I need a lid for the battery opening on top of a robot's base. Two small cells on a circuit board keep the encoders' counts, and the board has to come out with the lid so a fitter can change a cell at a bench.

Take the centre of the opening as datum. The opening is about 58 × 100 mm. Round it the casting has a recess, 77 × 121 mm with 9.5 mm corners and 2.5 mm deep. In its floor are four M4 threads at ±24 and ±55. The board hangs below on four M3 spacers at ±20 and ±40, and weighs under 100 g. Nothing but low screw heads may stand above the casting. Expect dust, splashes and spatter, with sealant under the rim. 400 a year.

The lid has to close the opening, carry a light board and stay below the casting's top. I cut it by laser from 2 mm DC01 sheet. In the 2.5 mm recess it lies 0.5 mm low, so nothing catches its edge. It needs no bends, and a moulded lid would need a tool that 400 a year doesn't repay.

The outline is 76 × 120 mm with 9 mm corners, which leaves 0.5 mm all round for paint and tolerance. It overlaps the opening by 9 mm at the sides and 10 mm at the ends, enough for a band of sealant. Four 4.5 mm holes take the M4 screws. Four 3.4 mm holes take the M3 screws of the spacers, so lid and board lift out as one. These four holes lie inside the band of sealant, and splashes could creep through them to the board, so their screw heads are bedded in sealant too when the spacers are fitted. The spacers stay on the lid when a cell is changed, so this seal isn't disturbed. It is painted to match the base.

The model, in build123d:

```python
"""Battery lid. The centre of the opening is at x = -2, y = 0; the lid's underside is on z = 0."""

import math
from typing import NamedTuple
from build123d import *

PITCH = {2.5: 0.45, 3: 0.5, 4: 0.7, 5: 0.8, 6: 1, 8: 1.25, 10: 1.5, 12: 1.75, 14: 2, 16: 2}
CLEAR = {3: 3.4, 4: 4.5, 5: 5.5, 6: 6.6, 8: 9, 10: 11, 12: 13.5, 14: 15.5, 16: 18}
TAP_DRILL = {2.5: 2.05, 3: 2.5, 4: 3.3, 5: 4.2, 6: 5, 8: 6.8, 10: 8.5, 12: 10.2, 14: 12, 16: 14}


class Holes(NamedTuple):
    """Holes at places on a face whose z points out of the metal. kind: drill, tap, ream, jig (reamed to its point in a jig), or spot (flat-bottomed); fine: a thread's pitch, if it isn't coarse."""
    name: str
    face: Plane
    at: list
    d: float
    depth: float
    kind: str = "drill"
    through: bool = False
    fine: float = 0


class Bore(NamedTuple):
    """Round, flat-bottomed recesses. fit: an H7 seat; cored: the hole that is there before; lead: the chamfer at the mouth."""
    name: str
    face: Plane
    at: list
    d: float
    depth: float
    fit: bool = False
    cored: float = 0
    lead: float = 0


class Pocket(NamedTuple):
    """A milled pocket, window or slot."""
    name: str
    face: Plane
    shape: list
    depth: float


class Flat(NamedTuple):
    """A pad or rim that is faced down to its plane. rim: its width, if the middle is open."""
    name: str
    face: Plane
    shape: list
    stock: float
    rim: float = 0


class Groove(NamedTuple):
    """A ring groove in a face, by its mean diameter."""
    name: str
    face: Plane
    d: float
    width: float
    depth: float


def up(z, x=0, y=0):
    return Plane((x, y, z), (1, 0, 0), (0, 0, 1))


def polar(r, angle, x=0, y=0):
    return x + r * math.cos(math.radians(angle)), y + r * math.sin(math.radians(angle))


def grid(xs, ys):
    return [(x, y) for x in xs for y in ys]


def corners(*points):
    """A shape is a list of circles (x, y, r) that its outline wraps anticlockwise; r is negative in a hollow.
    This gives them for a polygon with rounded corners (x, y, radius)."""
    circles = []
    for before, (x, y, r), after in zip(points[-1:] + points[:-1], points, points[1:] + points[:1]):
        a, b = math.atan2(y - before[1], x - before[0]), math.atan2(after[1] - y, after[0] - x)
        turn = (b - a + math.pi) % math.tau - math.pi
        r = math.copysign(r, turn)
        circles.append((*polar(r / math.cos(turn / 2), math.degrees(a + turn / 2) + 90, x, y), r))
    return circles


def oblong(x0, x1, y0, y1, r):
    return corners((x0, y0, r), (x1, y0, r), (x1, y1, r), (x0, y1, r))


def wrap(shape, inset=0.0, least=0.3):
    """The arcs of a shape's outline, drawn in by inset: (centre x, centre y, r, heading in, turn), angles in degrees."""
    if len(shape) == 1:
        return [(*shape[0][:2], shape[0][2] - inset, 90, 360)]
    headings = [math.degrees(math.atan2(y1 - y0, x1 - x0) - math.asin((r1 - r0) / math.hypot(x1 - x0, y1 - y0)))
                for (x0, y0, r0), (x1, y1, r1) in zip(shape, shape[1:] + shape[:1])]
    arcs = []
    for (x, y, r), a, b in zip(shape, headings[-1:] + headings[:-1], headings):
        turn = (b - a) % 360 if r > 0 else -((a - b) % 360) if r < 0 else (b - a + 180) % 360 - 180
        left = r - inset if not inset else max(r - inset, least) if r > 0 else min(r - inset, -least)  # a corner stays round
        arcs.append((*polar(round(left - r + inset, 9) / math.cos(math.radians(turn / 2)), a + turn / 2 + 90, x, y), left, a, turn))
    return arcs


def on_arc(arc, part):
    x, y, r, heading, turn = arc
    return polar(r, heading + part * turn - 90, x, y)


BASE_WALL = 10
BOX_TOP = 142
BATTERY_TOP = up(BOX_TOP, -246, -76)
BATTERY_LID = oblong(-40, 36, -60, 60, 9)
LID_SINK = 2.5
LID_TAPS = Holes("battery lid threads", BATTERY_TOP.offset(-LID_SINK), grid((-26, 22), (-55, 55)), 4, BASE_WALL - LID_SINK, "tap", True)
COVER_T = 2
BOARD_SCREWS = grid((-22, 18), (-40, 40))  # their heads are bedded in sealant, which isn't drawn


def outline(shape, inset=0.0, z=0.0):
    arcs, edges = wrap(shape, inset), []
    if len(arcs) == 1:
        return Wire.make_circle(arcs[0][2], up(z, *arcs[0][:2]))
    for arc, after in zip(arcs, arcs[1:] + arcs[:1]):
        if arc[2]:
            edges.append(Edge.make_three_point_arc(*((*on_arc(arc, part), z) for part in (0, 0.5, 1))))
        edges.append(Edge.make_line((*on_arc(arc, 1), z), (*on_arc(after, 0), z)))
    return Wire(edges)


def sketch(shape, face=Plane.XY, inset=0.0):
    return face * Face(outline(shape, inset))


def turned(profile):
    """The sketch of a turned outline (radius, z)."""
    return Face(Wire.make_polygon([(r, 0, z) for r, z in profile]))


def spun(profile, face=Plane.XY):
    return face * Solid.revolve(turned(profile), 360, Axis.Z)


def drilled_depth(holes):
    return holes.depth + (0 if holes.through else {"drill": 0, "jig": 0, "spot": 0, "ream": 2, "tap": 3 * PITCH.get(holes.d, 1)}[holes.kind])


def cutters(feature):
    face = feature.face
    if isinstance(feature, Flat):
        return [Solid.extrude(sketch(feature.shape, face), face.z_dir * (feature.stock + 1))]
    if isinstance(feature, Pocket):
        return [Solid.extrude(sketch(feature.shape, face), face.z_dir * -feature.depth)]
    r, depth = feature.d / 2, feature.depth
    if isinstance(feature, Groove):
        return [spun([(r + a * feature.width / 2, z) for a, z in ((-1, 0), (1, 0), (1, -depth), (-1, -depth))], face)]
    if isinstance(feature, Bore):
        side = [(r + feature.lead, 0), (r, -feature.lead)] if feature.lead else [(r, 0)]
        side += [(r, -depth), (0, -depth)]
    elif feature.through or feature.kind == "spot":
        side = [(r, 0), (r, -depth), (0, -depth)]
    else:
        core, deep = {"drill": r, "jig": r, "ream": r - 0.1, "tap": TAP_DRILL.get(feature.d, 0) / 2}[feature.kind], drilled_depth(feature)
        side = [(r, 0), (r, -depth), *([(core, -depth), (core, -deep)] if core < r else []), (0, -deep - core * math.tan(math.radians(20)))]
    tool = spun([(0, 0), *side])
    return [face.location * Pos(*place) * tool for place in feature.at]


def machine(*features):
    """Takes faces, pockets, bores and holes out of the part that is being built."""
    add([cutter for feature in features for cutter in cutters(feature)], mode=Mode.SUBTRACT)


def holes_in_sheet(t, *sets):
    """Laser-cut holes: (diameter, places) for each set."""
    machine(*(Holes("holes", up(t), places, d, t, through=True) for d, places in sets))


with BuildPart() as lid:
    extrude(sketch(BATTERY_LID), amount=COVER_T)
    holes_in_sheet(COVER_T, (CLEAR[4], LID_TAPS.at), (CLEAR[3], BOARD_SCREWS))

result = lid.part
```
